- Job: a short sling that hangs a harness buckle from a clamp on an overhead bar. The patient's harness is threaded through the buckle.
- Datum: the axis of a steel sleeve in the clamp's fork, 12 mm in diameter, with 27 mm between the fork's cheeks.
- The buckle's bar lies 64 mm below. It is 10 mm in diameter, and its slot is 28 mm long.
- Load: two slings share a patient of 135 kg, but one must be able to hold all of him, 1.32 kN, with a wide margin for a sudden drop.
- It must swing freely on the sleeve and never come open in use.
- Indoors, in sight of the patient and handled daily.
- 120 a year.

A person hangs from this, so I start from the margin. Polyester webbing rated at 12 kN gives nine times the 1.32 kN, even if one strand carried it all. At 25 mm wide it passes the fork with 1 mm to spare each side, and the buckle's slot with 1.5.

I make the sling from one length, sewn into a closed loop, so there is no hook or adjuster to come open. The webbing starts 44 mm above the buckle's bar, goes down round it, up over the sleeve, and down again over its own start. Those 44 mm of double webbing take the box stitch, and the tail runs on 30 mm past the bar.

With 2 mm webbing the flat length comes to about 242 mm. The laser cuts it and seals the ends, and it is wound and stitched with buckle and sleeve in place.

CAD program (CadQuery, mm):

```python
"""Harness strap. A sling of 12 kN polyester webbing: down round the buckle's bar, up round the sleeve, and down again over its own start, to which it is box-stitched.
Drawn from the webbing's start, with x pointing down the sling: the sleeve's axis runs along y at x = -20, z = 6, and the axis of the buckle's bar at x = 44, z = 7."""

import cadquery as cq

WEBBING_T = 2

SLING_W = 25
SLING_DROP = 64
SLING_LAP = 44
SLEEVE_D = 12
CORNER_R = 2

t, top, low = WEBBING_T, SLEEVE_D / 2, (SLEEVE_D - WEBBING_T) / 2
sleeve_x = SLING_LAP - SLING_DROP
end_x = sleeve_x + SLING_DROP + 30
bar_z = t + low

# the sling from the side, with its opening short of the webbing's start
strap = (
    cq.Workplane("XZ")
    .moveTo(sleeve_x, -t)
    .lineTo(end_x, -t)
    .lineTo(end_x, 0)
    .lineTo(SLING_LAP, 0)
    .threePointArc((SLING_LAP + low + t, bar_z), (SLING_LAP, SLEEVE_D + t))
    .lineTo(sleeve_x, SLEEVE_D + t)
    .threePointArc((sleeve_x - top - t, top), (sleeve_x, -t))
    .close()
    .moveTo(sleeve_x, 0)
    .lineTo(CORNER_R, 0)
    .lineTo(CORNER_R, t)
    .lineTo(SLING_LAP, t)
    .threePointArc((SLING_LAP + low, bar_z), (SLING_LAP, SLEEVE_D))
    .lineTo(sleeve_x, SLEEVE_D)
    .threePointArc((sleeve_x - top, top), (sleeve_x, 0))
    .close()
    .extrude(SLING_W / 2, both=True)
    .edges("|Z and >X")
    .fillet(CORNER_R)
)

# the webbing's start, with its rounded corners
start = (
    cq.Workplane("XY")
    .box(2 * CORNER_R, SLING_W, t, centered=(False, True, False))
    .edges("|Z and <X")
    .fillet(CORNER_R)
)

result = strap.union(start)
```
